Two identical insulators sit end to end on a 6 mm live rod in an RF sensor, meeting at the rod's middle, which is the datum. Retaining rings on the rod stop each one 31.1 mm out. Between them they must centre an earthed metal tube of 14 mm bore, 17 mm outside and 25.7 mm length, itself centred on the datum. Further out, one of them carries a 10 mm wide pickup strap with a 22 mm bore, centred 22 mm from the middle. The rod reaches 632 V at 13.56 MHz, about 890 V peak, and its ends are soldered with these parts in place. The nearest wall is 19.5 mm from the rod's axis. Production takes 200 a year.

The material sits in a strong RF field and next to a soldering job, so it is PTFE: low loss at 13.56 MHz, and unharmed by solder heat. At 200 a year it is turned from bar.

One stepped shape does both jobs. A spigot, 13.8 mm in diameter and 13 mm long, enters the earthed tube with 0.1 mm clearance all round. Two spigots make 26 mm, so the 25.7 mm tube is located between the shoulders with 0.3 mm of play, or 0.5 mm when both sleeves have moved out to their rings, and cannot be squeezed.

The body is 22 mm in diameter to fit the strap, and 18 mm long so that it ends 0.1 mm short of the retaining ring. Its shoulder also stands 2.5 mm beyond the tube's outside, which lengthens the surface path from the live ring. The shortest way to earth is not there but through the joint between the two spigots, 4 mm from rod to tube. At 890 V peak the field is highest at the rod, in the 0.05 mm of air inside the bore: about 0.7 kV/mm, as the PTFE, with a permittivity of 2.1, pushes field into the air beside it. Air stands about 3 kV/mm. The bore is 6.1 mm, and the spigot's tip has a 0.5 mm chamfer to lead it in.

CAD program (FreeCAD, mm):

```python
"""Sleeve. The origin is on the shoulder; +Z runs along the spigot to its tip at z = 13, which is the rod's middle."""

import FreeCAD as App
import Part
from FreeCAD import Vector

CHAMFER = 0.5
SLEEVE_D, SLEEVE_L, SLEEVE_BORE, SPIGOT_D, SPIGOT_L = 22, 18, 6.1, 13.8, 13

sleeve = Part.makeCylinder(SLEEVE_D / 2, SLEEVE_L, Vector(0, 0, -SLEEVE_L))
spigot = Part.makeCylinder(SPIGOT_D / 2, SPIGOT_L)
top_edges = [e for e in spigot.Edges if abs(e.CenterOfMass.z - SPIGOT_L) < 1e-4]
spigot = spigot.makeChamfer(CHAMFER, top_edges)
bore = Part.makeCylinder(SLEEVE_BORE / 2, SLEEVE_L + SPIGOT_L + 2, Vector(0, 0, -SLEEVE_L - 1))

result = sleeve.fuse(spigot).removeSplitter().cut(bore)
Part.show(result)
```
